- Makes a toy wheel into a foot that doesn't slide on a desk or mat. In other builds the same wheel stands upright and rolls.
- Wheel: 23 mm across and 13 mm wide, with a ridge 25 mm across and 8 mm wide round its middle.
- As a foot, the wheel lies flat with its mid-plane 7 mm above the floor; its hard rim must not touch, nor must the 4.6 mm plastic shaft through its hub, which ends 0.3 mm above the floor.
- Load: up to 6 N on each foot.
- Children pull it on and off without tools.
- Classroom use, with dust and warm hands.
- 40,000 a year.

Grip and stretch both call for rubber, and I choose natural rubber, pressed in a mould.

The tyre is 14 mm wide, so it stands 0.5 mm proud of the wheel on each side, which keeps the rim off the floor. It doesn't surely keep the shaft off: the wheel can settle 0.2 mm before its ridge rests on the rubber, and 6 N on the ridge's 75 mm² squeezes the 2.8 mm of rubber below (about 2 N/mm²) by another 0.1 mm, which uses up the shaft's 0.3 mm. So I ask the foot's designer to set the shaft 1 mm higher in the wheel, to end 1.3 mm above the floor. That leaves 1 mm under load, and the shaft still fills the hub, whose lower face is 3.1 mm above the floor. The tyre can stay as it is. Its bore is 22.8 mm, 0.2 mm under the wheel. To go on, it has to stretch over the 25 mm ridge, about 10%, which a child's fingers can manage.

Inside is a hollow 8.4 mm wide that takes the ridge with 0.2 mm each side and keeps the tyre from creeping off. The hollow reaches out to 28.4 mm and leaves a wall of 2.8 mm, less the depth of the tread. To leave the mould's core, the bore must stretch by about a quarter, which is easy for this rubber.

For rolling, the outside is 34 mm across with rounded shoulders. Each half has 18 grooves, 0.7 mm deep, staggered by half a step. Mould segments that draw outward form them.

The part in build123d (millimetres):

```python
"""Tyre."""

from build123d import *

WHEEL_D = 23
TYRE_D, TYRE_H, TYRE_WALL, TYRE_R, TYRE_STRETCH = 34, 14, 2.8, 2.5, 0.2
TREADS, TREAD_W, TREAD_DEPTH = 18, 1.6, 0.7

with BuildPart() as part:
    with BuildSketch(Plane.XZ) as section:
        with Locations(((WHEEL_D - TYRE_STRETCH) / 2, 0)):
            Rectangle((TYRE_D - WHEEL_D + TYRE_STRETCH) / 2, TYRE_H, align=(Align.MIN, Align.CENTER))
        fillet(section.vertices().group_by(Axis.X)[-1], TYRE_R)
        RectangleRounded(TYRE_D - 2 * TYRE_WALL, TYRE_H - 2 * TYRE_WALL, 1, mode=Mode.SUBTRACT)  # hollow
    revolve(axis=Axis.Z)
    for side in (1, -1):
        with BuildSketch(Plane.XY.offset(side * TREAD_W / 2)):
            with PolarLocations(TYRE_D / 2, TREADS, start_angle=side * 90 / TREADS):
                Rectangle(2 * TREAD_DEPTH, TREAD_W)
        extrude(amount=side * TYRE_H / 2, mode=Mode.SUBTRACT)

result = part.part
```
